This case carries the left wheel, motor and gears of a robot vacuum and swings to follow the floor. Datum: wheel axle; x forward, z up, w outboard from the tyre's middle.

1. Axle bush 8 × 12 × 8 mm at x = 0, w 3.5 to 11.5. The tyre, 65 mm across, reaches w = 8; round the axle the wheel is hollow, 52 mm across, from w = 2.1 outboard.
2. Motor at x = 54: can 24.4 mm, front at w = 9.5, pointing outboard; boss 6.4 mm, two M3 holes 17 mm apart.
3. Gears up to 29.6 mm across, w 11.8 to 22.8; 2 mm pins at x = 18 and 36. A cover closes the case at w = 23.2.
4. It swings about the motor's axis in a 28.3 mm cradle, w -9.2 to -11.6. An 8 mm trunnion on the cover carries the outboard end, w 28 to 30.4.
5. Travel 29° down. The hood, 18.2 to 20 mm above the axle, is open from x = 46.6 to 67; the rear edge ends the drop.
6. A spring pulls 15 N rearward, always, at x = 59.5, z = 29, w = 21.5.
7. A light beam along w at x = 37, z = 31.9, in a slot from w 8 to 13, must break from 24° on.
8. Tyre load 13 N, met by the hood's stop at x = 0, z = 17.5, w 21.2 to 25.2; 60,000 a year.

Bearing seats, motor mount, spring post and switch flag must keep their places to each other, so they form one ABS moulding from a two-plate mould. The gear room is an open tray with 1.8 mm walls, 3 mm round the nose, and a 2 mm floor.

A sleeve round the motor ends in a 28 mm journal, so the motor's axis is the pivot and the gear centres never change as the arm swings. The bush seat is 0.09 mm under size and the pin seats 0.03 mm, for a press fit.

The spring never lets go, so creep decides the post. ABS bears about 10 MPa for years. The hook's root, 4.2 × 3.5 mm, sees 15 N × 4 mm / 10.3 mm³ = 5.8 MPa. The post's foot, 4 × 13.7 mm, sees about 6 MPa. The wall under that foot takes 15 N × 15 mm, half to each side. At 1.8 mm, like the rest of the tray, it would have 7.4 mm³ a side and see 15 MPa. So the wall round the nose grows inward to 3 mm from one front boss to the other; with 20.6 mm³ a side it sees about 5.5 MPa. The same post meets the hood's edge at full drop.

A 2 mm flag rises behind the post and enters the beam at 24°. Four bosses take the cover's screws.

CAD program (CadQuery, mm):

```python
"""Left wheel case. x runs forward from the axle, z outboard from the case's inner face, which lies at the brief's w = 9.5.
make_wheel_case draws the right-hand case with y up; the last step mirrors it, so in the result y points down."""

import math
import cadquery as cq

WALL = 2
THIN = 1.8
DRAFT = 1
FINE = 0.6
BIG, SMALL = 2.9, 2.2  # thread-forming screws
PILOT = {BIG: 2.3, SMALL: 1.7}
BOSS = {BIG: 6, SMALL: 4.8}
GRIP, RING_GRIP, SEAT_LAND = 0.03, 0.09, 2.9  # interference of a pin, and of a bush or bearing, in plastic; length that grips. Once fitted, each is shut in at both ends
LEAD_IN = 0.35  # chamfer at the mouth of a bore
PCB = 1.6
SIDES = (1, -1)  # signs for pairs of screw holes
SWITCH_BEAM = 8.3
FLAG_T = 2
WHEEL_D = 65
AXLE_Z, CASE_X = WHEEL_D / 2, 119.5
WHEEL_M, PINION_Z, WHEEL_Z = 0.6, 12, 48  # three stages, 64:1
STAGE = WHEEL_M * (PINION_Z + WHEEL_Z) / 2
ARM = 3 * STAGE  # the arm swings about the motor's axis
GEAR_PINS = [(STAGE, 0), (2 * STAGE, 0)]
CASE_R = 17.5
NOSE_R = 15
NOSE_WALL = 3  # it carries the spring post; the heads of the motor's screws clear it by 0.5
CASE_H = 13.7
CASE_SCREWS = [(x, s * y) for x, y in ((-13, 13), (50.5, 12.3)) for s in SIDES]
SECOND_AT = 2.3
FIRST_AT = 5.7
PIN_D = 2
WHEEL_PIN_AT = -1.2
BUSH_D = 8
BUSH_OD = 12
BUSH_AT = -6
JOURNAL_D = 28
JOURNAL_AT = (-21.5, -18.65)
POST_ANGLE, POST_L, POST_T = 76, 26, 4
HOOK_AT, HOOK_W, HOOK_ROOT = (59.5, 29), 3.5, 4.2
LIFT_SWITCH_AT, LIFT_BOARD_Z = (CASE_X + FLAG_T / 2, 37), 54.5
LIFT_TRIP, LIFT_FLAG_R = 24, (33.3, 37.8)  # the arm's flag breaks the beam from this angle on: 22 of the 26 mm
WHEEL_MOTOR_TURN = 35
MOTOR_370 = (24.4, 30.8, 6.4, 1.7, 2, 12, 17, 3, 3.5, 3.5)


def polar(r, angle, about=(0, 0)):
    return about[0] + r * math.cos(math.radians(angle)), about[1] + r * math.sin(math.radians(angle))


def narrowing(start, end, draft):
    return abs(end - start) * math.tan(math.radians(draft))


def disc(d, at, start, end, draft=0.0):
    """A round prism from height start to end, narrowing on its way by the draft."""
    r, h = d / 2, abs(end - start)
    foot, way = cq.Vector(*at, start), cq.Vector(0, 0, math.copysign(1, end - start))
    if draft:
        return cq.Solid.makeCone(r, r - narrowing(start, end, draft), h, foot, way)
    return cq.Solid.makeCylinder(r, h, foot, way)


def inset_corners(corners, inset):
    """The corners, given counter-clockwise, with every side moved inward."""
    moved = []
    for a, b, c in zip(corners[-1:] + corners[:-1], corners, corners[1:] + corners[:1]):
        la, lc = math.dist(a, b), math.dist(b, c)
        n = (a[1] - b[1]) / la, (b[0] - a[0]) / la
        m = (b[1] - c[1]) / lc, (c[0] - b[0]) / lc
        k = inset / (1 + n[0] * m[0] + n[1] * m[1])
        moved.append((b[0] + k * (n[0] + m[0]), b[1] + k * (n[1] + m[1])))
    return moved


def polygon(corners, start, end, draft):
    """A prism on straight sides from height start to end, narrowing on its way by the draft."""
    wires = [
        cq.Wire.makePolygon([cq.Vector(x, y, z) for x, y in points], close=True)
        for points, z in ((corners, start), (inset_corners(corners, narrowing(start, end, draft)), end))
    ]
    return cq.Solid.makeLoft(wires, True)


def hull(circles, z, inset=0.0):
    """A taut band round circles (x, y, r), given counter-clockwise."""
    out = [math.degrees(math.atan2(b[1] - a[1], b[0] - a[0]) - math.acos((a[2] - b[2]) / math.dist(a[:2], b[:2])))
           for a, b in zip(circles, circles[1:] + circles[:1])]
    band = cq.Workplane("XY", origin=(0, 0, z))
    for i, ((x, y, r), start, end) in enumerate(zip(circles, out[-1:] + out, out)):
        first = polar(r - inset, start, (x, y))
        middle = polar(r - inset, start + (end - start) % 360 / 2, (x, y))
        band = band.lineTo(*first) if i else band.moveTo(*first)
        band = band.threePointArc(middle, polar(r - inset, end, (x, y)))
    return band.close().val()


def hull_prism(circles, start, end, draft):
    return cq.Solid.makeLoft([hull(circles, start), hull(circles, end, narrowing(start, end, draft))], True)


def press_seat(d, centre, floor, mouth, draft=DRAFT, grip=GRIP):
    """A seat for a pin or bearing: straight next to its floor, drafted from there to its mouth."""
    land = floor + math.copysign(SEAT_LAND, mouth - floor) if abs(mouth - floor) > SEAT_LAND + 1 else mouth
    seat = cq.Workplane(obj=disc(d - grip, centre, floor, land))
    if land != mouth:
        seat = seat.union(disc(d - grip, centre, land, mouth, -draft))
    way = cq.Vector(0, 0, math.copysign(1, floor - mouth))
    return seat.union(cq.Solid.makeCone(d / 2 + LEAD_IN, d / 2 - LEAD_IN, 2 * LEAD_IN, cq.Vector(*centre, mouth), way))


def case_outline(inset=0.0):
    x, y = CASE_SCREWS[0]
    return [(x, -y, CASE_R - y - inset), (2 * STAGE, 0, CASE_R - inset), (ARM, 0, NOSE_R - inset), (2 * STAGE, 0, CASE_R - inset), (x, y, CASE_R - y - inset)]


def lift_flag():
    """It rises from the back of the post, clear of the spring's hook, and swings through the optical switch."""
    beam = math.degrees(math.atan2(LIFT_BOARD_Z + PCB + SWITCH_BEAM - AXLE_Z, LIFT_SWITCH_AT[1] - ARM))
    (low, high), front = LIFT_FLAG_R, HOOK_AT[0] - 0.8
    return [(front - 0.9, 22), (front, 25.5), (front, high - 0.3), *[polar(r, beam - LIFT_TRIP, (ARM, 0)) for r in (high, low)], (front - 3.3, low), (front - 1.5, 22)]


def make_cavity():
    cavity = cq.Workplane(obj=hull_prism(case_outline(THIN), CASE_H, WALL, FINE))
    # thicker wall from one front boss to the other
    nose = cq.Workplane("XY", origin=(CASE_SCREWS[2][0], 0, WALL)).box(30, 50, CASE_H - WALL, centered=(False, True, False))
    cavity = cavity.cut(nose).union(hull_prism(case_outline(NOSE_WALL), CASE_H, WALL, FINE))
    r = BOSS[SMALL] / 2
    side = 10 - 2 * r
    for x, y in CASE_SCREWS[:2]:
        low = min(y, y + math.copysign(side, y))
        corner = [(x - side, low, r), (x, low, r), (x, low + side, r), (x - side, low + side, r)]
        cavity = cavity.cut(hull_prism(corner, CASE_H, WALL, -FINE))
    for at in CASE_SCREWS[2:]:
        cavity = cavity.cut(disc(BOSS[SMALL], at, CASE_H, WALL, -FINE))
    return cavity


def make_wheel_case():
    can, _, boss, _, _, _, pitch, thread, _, _ = MOTOR_370
    foot, tip = polar(NOSE_R - 1, POST_ANGLE, (ARM, 0)), polar(POST_L, POST_ANGLE, (ARM, 0))
    x, y = HOOK_AT
    post = [polar(POST_T / 2, POST_ANGLE + turn, at) for at, turn in ((foot, 90), (foot, -90), (tip, -90), (tip, 90))]
    hook = [(x, y - 11), (x + HOOK_ROOT, y - 4), (x + 3.5, y + 1.5), (x + 6, y + 1.5), (x + 5, y + 4), (x, y + 4)]  # spring hook
    case = (
        cq.Workplane(obj=hull_prism(case_outline(), CASE_H, 0, FINE))
        .union(polygon(post, CASE_H, 0, FINE))
        .union(polygon(hook, CASE_H, CASE_H - HOOK_W, FINE))
        .cut(polygon(lift_flag(), CASE_H, FLAG_T, FINE))
        .union(cq.Workplane("XY").polyline(lift_flag()).close().extrude(FLAG_T))
        .cut(make_cavity())
    )
    for at in CASE_SCREWS:
        case = case.cut(disc(PILOT[SMALL], at, CASE_H, WALL + 1, FINE))

    # the sleeve round the motor is the inner journal of the arm
    case = (
        case.union(disc(JOURNAL_D + 1.8, (ARM, 0), 0, JOURNAL_AT[1], DRAFT))
        .union(disc(JOURNAL_D, (ARM, 0), JOURNAL_AT[1], JOURNAL_AT[0], DRAFT))
        .cut(disc(can + 1, (ARM, 0), JOURNAL_AT[0], 0, DRAFT))
        .cut(disc(boss + 0.1, (ARM, 0), 0, WALL))
    )
    for s in SIDES:
        case = case.cut(disc(thread + 0.2, polar(s * pitch / 2, WHEEL_MOTOR_TURN, (ARM, 0)), 0, WALL))

    # seats of the bush and the gear pins
    case = (
        case.union(disc(BUSH_OD + 3.8, (0, 0), 0, BUSH_AT - 1.1, FINE))
        .cut(press_seat(BUSH_OD, (0, 0), BUSH_AT, WALL, grip=RING_GRIP))
        .cut(disc(BUSH_D + 1, (0, 0), BUSH_AT, BUSH_AT - 2))
    )
    for at, top in zip(GEAR_PINS, (SECOND_AT, FIRST_AT)):
        case = (
            case.union(disc(4.6, at, WALL, top - 0.1, FINE))
            .union(disc(4.4, at, 0, WHEEL_PIN_AT - 1.2, FINE))
            .cut(press_seat(PIN_D, at, WHEEL_PIN_AT, top))
        )
    return case


result = make_wheel_case().mirror("XZ")
```
